To make a drone's folding arm snap open and shut, a sprung part bears on a flat track inside the arm's glass-filled nylon root. Heights are from that track. The root ends at 6.35 mm and has a 7.75 mm bore, with a 3.85 mm bush in the middle up to 6.2 mm. Two opposite notches in the track, 0.9 mm deep, lie square to the open arm, 14 degrees wide at the bottom, each flank opening 24 degrees per mm; a second pair serves the folded place. They lie 5 degrees past the arm's stops, so that the part keeps pressing the arm against the rotor's 17.5 N mm. A coil spring of 5.5 mm outside diameter pushes down from 9 mm with 23 N when 7.6 mm long. Above 6.45 mm a fixed ring of 7.9 mm bore and 10.4 mm outside diameter has slots 1.9 mm wide right through its wall, in line with the open arm, to stop rotation. Each drone has four: 160,000 a year.

The part has to slide on nylon under load each time the arm moves, so I make it of acetal, which needs little lubrication. It is a cup of 7.6 mm diameter. The spring stands in a 5.6 mm pocket on a 1.2 mm floor, which puts its foot at 1.4 mm and gives the 7.6 mm length.

Two lobes reach 0.7 mm below the track with the notches' own flank angle, so they bear on faces and not on edges. One mm in 24 degrees is 2.4 mm per radian: 23 N gives about 55 N mm before friction, three times the rotor's torque.

Two keys 1.8 mm wide span 9.6 mm at the top, above the arm's root. Even at 85 N mm, with friction, each takes about 10 N. Their upper ends narrow so that the ring finds them when it is lowered on. The cup ends 0.9 mm under the spring's seat, and the lobes need 0.7 mm to ride out.

The part in build123d (millimetres):

```python
"""Hinge cam. Keyed in the fixed ring; its lobes bear on the flanks of the arm's notches.

z = 0 is the cup's underside, 0.2 above the track, and x runs along the open arm.
TRACK_Z, EYE_TOP, CAM_Z and CAM_TOP count from a level 4.4 below the track.
"""

import math
from build123d import *

WALL = 1.2
DRAFT = 0.6  # degrees, on the moulded walls; short faces and small holes have none
TRACK_Z = 4.4
EYE_TOP = 10.75
BUSH_D = 3.85
CAM_D, CAM_BORE, CAM_Z, CAM_TOP, CAM_LIFT, CAM_LEAD = 7.6, 5.6, 4.6, 12.5, 0.7, 0.5
LOBE_TIP = 7
LOBE_SLOPE = 24
CAM_KEY = 1.8
CUT, KEEP = Mode.SUBTRACT, Mode.INTERSECT
CROSS = Plane((0, 0, 0), x_dir=(0, 0, 1), z_dir=(1, 0, 0))  # for sections across x, with corners (z, -y, radius)


def lean(height):
    """How far a drafted wall leans over a height."""
    return height * math.tan(math.radians(DRAFT))


def polar(radius, angle):
    return radius * math.cos(math.radians(angle)), radius * math.sin(math.radians(angle))


def both(half):
    """A whole plan from the corners on its +y side."""
    return half + [(x, -y, r) for x, y, r in reversed(half)]


def oblong(x0, x1, y0, y1, r=0):
    return [(x0, y0, r), (x1, y0, r), (x1, y1, r), (x0, y1, r)]


def inset(corners, by):
    """The outline moved inward; outward if by is negative."""
    around = list(zip(corners[-1:] + corners[:-1], corners, corners[1:] + corners[:1]))
    turn = math.copysign(1, sum(p[0] * q[1] - q[0] * p[1] for _, p, q in around))
    moved = []
    for before, (x, y, r), after in around:
        a = Vector(before[1] - y, x - before[0]).normalized() * turn
        b = Vector(y - after[1], after[0] - x).normalized() * turn
        way = (a + b) * (by / (1 + a.dot(b)))
        moved.append((x + way.X, y + way.Y, r and max(r - by * math.copysign(1, a.cross(b).Z * turn), 0.3)))
    return moved


def level(corners, z, plane=Plane.XY):
    """A closed outline with rounded corners at the height z, or at one height for each corner."""
    heights = z if isinstance(z, list) else [z] * len(corners)
    points = [plane.from_local_coords((x, y, h)) for (x, y, _), h in zip(corners, heights)]
    edges, bends = [], []
    for before, p, after, (_, _, r) in zip(points[-1:] + points[:-1], points, points[1:] + points[:1], corners):
        a, b = (before - p).normalized(), (after - p).normalized()
        half = math.radians(a.get_angle(b)) / 2
        bends.append((p + a * (r / math.tan(half)), p + (a + b).normalized() * (r / math.sin(half) - r), p + b * (r / math.tan(half))))
    for bend, following, (_, _, r) in zip(bends, bends[1:] + bends[:1], corners):
        edges += [Edge.make_three_point_arc(*bend)] if r else []
        edges.append(Edge.make_line(bend[2], following[0]))
    return Wire(edges)


def stack(*levels, mode=Mode.ADD):
    """Straight walls from outline to outline."""
    faces = Solid.make_loft(levels, ruled=True).faces()
    add(Solid(Shell([Face(f.outer_wire()) if f.geom_type == GeomType.BSPLINE and f.is_planar else f for f in faces])).fix(), mode=mode)


def prism(plan, z0, z1, draft=1, mode=Mode.ADD, plane=Plane.XY):
    """The plan at z0, drawn to z1: it narrows on the way (draft 1), widens (-1) or keeps its size (0)."""
    stack(level(plan, z0, plane), level(inset(plan, draft * lean(abs(z1 - z0))), z1, plane), mode=mode)


def peg(d, z0, z1, places=((0, 0),), draft=1, mode=Mode.ADD, plane=Plane.XY):
    """Round bosses or holes: d across at z0, drawn to z1 with a prism's draft."""
    way, height = plane.z_dir * math.copysign(1, z1 - z0), abs(z1 - z0)
    seats = [Plane(plane.from_local_coords((x, y, z0)), z_dir=way) for x, y in places]
    far = d / 2 - draft * lean(height)
    add([Solid.make_cone(d / 2, far, height, s) if draft else Solid.make_cylinder(d / 2, height, s) for s in seats], mode=mode)


def turned(profile, start=0, span=360, mode=Mode.ADD):
    """A profile of corners (radius, z, rounding) turned about z."""
    add(Solid.revolve(Face(level(profile, 0, Plane.XZ)), span, Axis.Z).rotate(Axis.Z, start), mode=mode)


def lobes(inner, outer, tip, top):
    """Two teeth across the arm, with radial flanks of 40 degrees. Under the spring they hold 85 mN m, and press the arm on its stop with 25."""
    sector = lambda half: [(*polar(r, 90 + a), 0) for r, a in ((1, -half), (6, -half), (6, half), (1, half))]
    with BuildPart() as pair:
        with PolarLocations(0, 2):
            stack(level(sector(LOBE_TIP), tip), level(sector(LOBE_TIP + LOBE_SLOPE * (top - tip)), top))
        turned(oblong(inner, outer, tip - 1, top + 1), mode=KEEP)
    return pair.part


top, r, hole, bore, key = CAM_TOP - CAM_Z, CAM_D / 2, BUSH_D / 2 + 0.1, CAM_BORE / 2, CAM_KEY / 2
widest = top - CAM_LEAD
with BuildPart() as cam:
    prism(both([(EYE_TOP + 0.3 - CAM_Z, key, 0), (widest, key, 0), (top, key - 0.35, 0)]), -4.8, 4.8, 0, plane=CROSS)
    peg(CAM_BORE + 1, 0, top, draft=0, mode=CUT)
    turned([(hole, 0, 0), (r - lean(widest), 0, 0), (r, widest, 0), (r - 0.2, top, 0), (bore + lean(top - WALL), top, 0), (bore, WALL, 0), (hole, WALL, 0)])
    add(lobes(hole + 0.1, r - 0.2, TRACK_Z - CAM_LIFT - CAM_Z, 0))

result = cam.part
```
